This rod runs backward from the steering piston of a hydraulic cylinder to a centring collar. Measure from the piston's seat, positive to the rear.

In front of the seat the piston has an M20 x 1.5 thread, with 12 mm free for this rod. Behind it there is a 28 mm bore 9 mm long, with an O-ring from 3.5 to 7 mm. The rod then slides through two 28 mm seals and a guide band. The collar, 12 mm wide with an M12 x 1.5 thread through it, seats at 255 mm; nothing may stand beyond its rear face. Seals are slid on from either end.

The collar pushes forward with 5.9 kN or pulls back with 4.0 kN. Oil at 150 bar may creep to the rod's front end face; the rear end is at tank pressure. While the piston is screwed on, the rod can only be reached through the piston's thread. Yearly need: 4,000.

Seals run on it, so I take 42CrMo4, turned, ground to 27.9 mm and hard chromed 25 microns, which brings it close to 28.

The worst service load at the front thread is a pull: 4.0 kN from the collar plus 15 x 616 = 9.2 kN of oil on the end, about 13 kN. The M20 stub has a relief of 17.8 mm at its shoulder, and the 10 mm drilling for the key passes through there. That leaves 170 mm², or 78 MPa. Tightening to 80 Nm, an estimated 24 kN, already puts 141 MPa there.

The drilling carries a hexagon socket 10 mm across flats and 8 mm deep, so a key through the piston can hold the rod.

At the rear an M12 stub, 11.5 mm long, ends 0.5 mm inside the collar's face. Its 9.8 mm relief carries 4.0 kN at 54 MPa; the larger push goes through the shoulder. Both shoulders lead up to the full diameter over 3 mm cones, so seals slide on undamaged, and the front cone ends before the piston's O-ring.

CAD program (FreeCAD, mm):

```python
"""Tail rod. z runs to the rear; the piston's seat is at z = 267 (TAIL_AT), not at 0."""

import math

import FreeCAD as App
import Part
from FreeCAD import Vector

BARREL_L = 574
STROKE = 200
FIT = 0.1
CAP_SPIGOT = 9
RELIEF_UNDER, RELIEF_W = 2.2, 2.5  # relief of a male thread
ROD_D = 28
NOSE_L = 5
GLAND_L = 35
PISTON_AT, PISTON_L, PISTON_THREAD, ROD_SEAT, TAIL_SEAT = GLAND_L - NOSE_L + STROKE, 46, 20, 3, 37
DIVIDER_AT, DIVIDER_LAND = PISTON_AT + PISTON_L, 15
LINER_AT = DIVIDER_AT + DIVIDER_LAND
LINER_L = BARREL_L - CAP_SPIGOT - LINER_AT
STOP_W = 12
STOP_AT = (LINER_L - STOP_W) / 2
COLLAR_AT = LINER_AT + STOP_AT + STROKE / 2
COLLAR_THREAD = 12
ROD_GROUND = ROD_D - FIT  # the chrome takes up half the play
ROD_STUD_AT, ROD_STUD_L = PISTON_AT + ROD_SEAT, 22
ROD_END = ROD_STUD_AT + ROD_STUD_L
TAIL_TIP, TAIL_AT, TAIL_END = ROD_END + 1, PISTON_AT + TAIL_SEAT, COLLAR_AT + STOP_W - 0.5
TAIL_KEY, KEY_DEPTH, KEY_DRILLED = 10, 8, 10
TAIL_FRONT = [(PISTON_THREAD - 2, TAIL_TIP), (PISTON_THREAD, TAIL_TIP + 1), (PISTON_THREAD, TAIL_AT), (ROD_D - 2, TAIL_AT), (ROD_GROUND, TAIL_AT + 3)]
TAIL_REAR = [(ROD_GROUND, COLLAR_AT - 3), (ROD_D - 2, COLLAR_AT), (COLLAR_THREAD, COLLAR_AT), (COLLAR_THREAD, TAIL_END - 1), (COLLAR_THREAD - 2, TAIL_END)]
TAIL_RELIEFS = [(PISTON_THREAD - RELIEF_UNDER, TAIL_AT - RELIEF_W, RELIEF_W), (COLLAR_THREAD - RELIEF_UNDER, COLLAR_AT, RELIEF_W)]


def solid(outline):
    """The solid turned from (diameter, z) points."""
    points = [(0, outline[0][1]), *outline, (0, outline[-1][1])]
    profile = [Vector(d / 2, 0, z) for d, z in points]
    face = Part.Face(Part.makePolygon(profile + profile[:1]))
    return face.revolve(Vector(0, 0, 0), Vector(0, 0, 1), 360)


def band(d, z, width, to):
    """A groove or plain ring, from one diameter to another."""
    at = Vector(0, 0, z)
    return Part.makeCylinder(to / 2, width, at).cut(Part.makeCylinder(d / 2, width, at))


tail = solid(TAIL_FRONT + TAIL_REAR)
for groove in TAIL_RELIEFS:
    tail = tail.cut(band(*groove, ROD_D))
tail = tail.removeSplitter()

tail = tail.cut(Part.makeCylinder(TAIL_KEY / 2, KEY_DRILLED, Vector(0, 0, TAIL_TIP)))
key_r = TAIL_KEY / 2 / math.cos(math.pi / 6)
corners = [Vector(key_r * math.cos(i * math.pi / 3), key_r * math.sin(i * math.pi / 3), TAIL_TIP) for i in range(6)]
key = Part.Face(Part.makePolygon(corners + corners[:1]))
tail = tail.cut(key.extrude(Vector(0, 0, KEY_DEPTH)))

result = tail
Part.show(result)
```
